A cleaning robot keeps its long bridge square by turning the wheels at its middle and its end together. A shaft is needed for each half, to link two wheels on one line.

- The wheels' facing sides are 2051 mm apart.
- A flange on each wheel receives the shaft in a bore of 16.2. A 5 mm cross pin goes through flange and shaft, 17 mm from the wheel's side; both pins are parallel.
- Torque: 4 N m in normal work, 13 N m at the motor's peak, either way.
- At 4 N m one end may lag the other by no more than 3 degrees.
- Speed: up to 100 rpm.
- It lies in the open between two brushes, in dust, rain and sun.
- 600 a year.

Twist decides the section, and a tube gives the most stiffness for its weight. The flanges' bores set 16 mm outside, and stock 304 tube with a 1 mm wall needs no coating and no turning.

Its polar moment is 2662 mm4. Over 2049 mm, 4 N m twists it by 0.040 rad, or 2.3 degrees. At 13 N m the shear stress is 39 MPa. The pins are the tighter spot: 13 N m across the 15 mm mean diameter puts 867 N on 5 x 1 mm of wall, or 173 MPa.

The tube is sawn to 2049, which leaves 1 mm to each wheel for the saw's tolerance. Two 5 mm holes go through both walls, 16 mm from each end, drilled in one jig so that they line up with the flanges.

The part in CadQuery (millimetres):

```python
"""Shaft."""

import cadquery as cq

MODULE_L = 2278
MODULE_GAP = 20
EDGE = MODULE_L + MODULE_GAP / 2
OVER_MODULE = 110
CARRIAGE_Y = EDGE - OVER_MODULE
WHEEL_W = 40
SHAFT_D, SHAFT_WALL, SHAFT_PIN = 16, 1, 5
FLANGE_PIN_Z = 17
COLLAR_OUT = 10
BEARING_W = 9
SPACER_L = 8
SEAL_SPACER_L = 11
SPROCKET_W = 18
FIRST_BEARING = 9
SECOND_BEARING = FIRST_BEARING + BEARING_W + SPACER_L
BORE_DEPTH = SECOND_BEARING + BEARING_W
NEAR_SEAT = BORE_DEPTH + SEAL_SPACER_L
FAR_SEAT = NEAR_SEAT + SPROCKET_W
MIDDLE_Y = -(FAR_SEAT - COLLAR_OUT) / 2
INNER_END, OUTER_END = MIDDLE_Y + FAR_SEAT, CARRIAGE_Y - COLLAR_OUT
SHAFT_INSET = 1
SHAFT_L = OUTER_END - INNER_END - 2 * (WHEEL_W + SHAFT_INSET)

SHAFT_HOLES = (FLANGE_PIN_Z - SHAFT_INSET, SHAFT_L - FLANGE_PIN_Z + SHAFT_INSET)

pin_holes = (
    cq.Workplane("XZ")
    .pushPoints([(0, z) for z in SHAFT_HOLES])
    .circle(SHAFT_PIN / 2)
    .extrude(SHAFT_D, both=True)
)

shaft = (
    cq.Workplane("XY")
    .circle(SHAFT_D / 2)
    .circle(SHAFT_D / 2 - SHAFT_WALL)
    .extrude(SHAFT_L)
    .cut(pin_holes)
)

result = shaft
```
